On each crank of a reducer, a tapered roller bearing must stand 1.5 mm off the flat end face of an eccentric. The bearing seat is 25.02 mm in diameter and the bearing's back face 35 mm. The eccentric is 38 mm across and offset by 2 mm, so its edge comes within 17 mm of the crank's axis; just outside that edge runs a needle cage, 50 mm across, which the spacer must guide endwise all round without touching the disc that orbits with it. It passes about 8 kN endwise in shock, in grease. There are six in a unit, 18,000 a year.

The needle cage's inner edge lies between 17 and 21 mm from the crank's axis, so the bearing's back face, 17.5 mm in radius, could not guide it all round. A flat ring is enough. Its outside diameter is 44 mm, which overlaps the cage all round and stays 1 mm inside the bore of the orbiting disc.

The 25.3 mm bore slips over the seat. About 460 mm² of face meets the bearing, so 8 kN gives some 17 MPa.

At 18,000 a year a compound die pays, and it blanks bore and rim in one stroke. The steel is C45, hardened against wear by the cage. Both faces are then ground, since the 1.5 mm thickness and their parallelism set how squarely the bearing sits.

The part in FreeCAD (millimetres):

```python
"""Crank washer."""

import FreeCAD as App
import Part
from FreeCAD import Vector

THROW = 2
CAGE_D = 50
CONE_BORE = 25
WASHER_BORE, WASHER_T = CONE_BORE + 0.3, 1.5
WASHER_D = CAGE_D - 2 * THROW - 2

disc = Part.makeCylinder(WASHER_D / 2, WASHER_T)
bore = Part.makeCylinder(WASHER_BORE / 2, WASHER_T + 2, Vector(0, 0, -1))

result = disc.cut(bore)
Part.show(result)
```
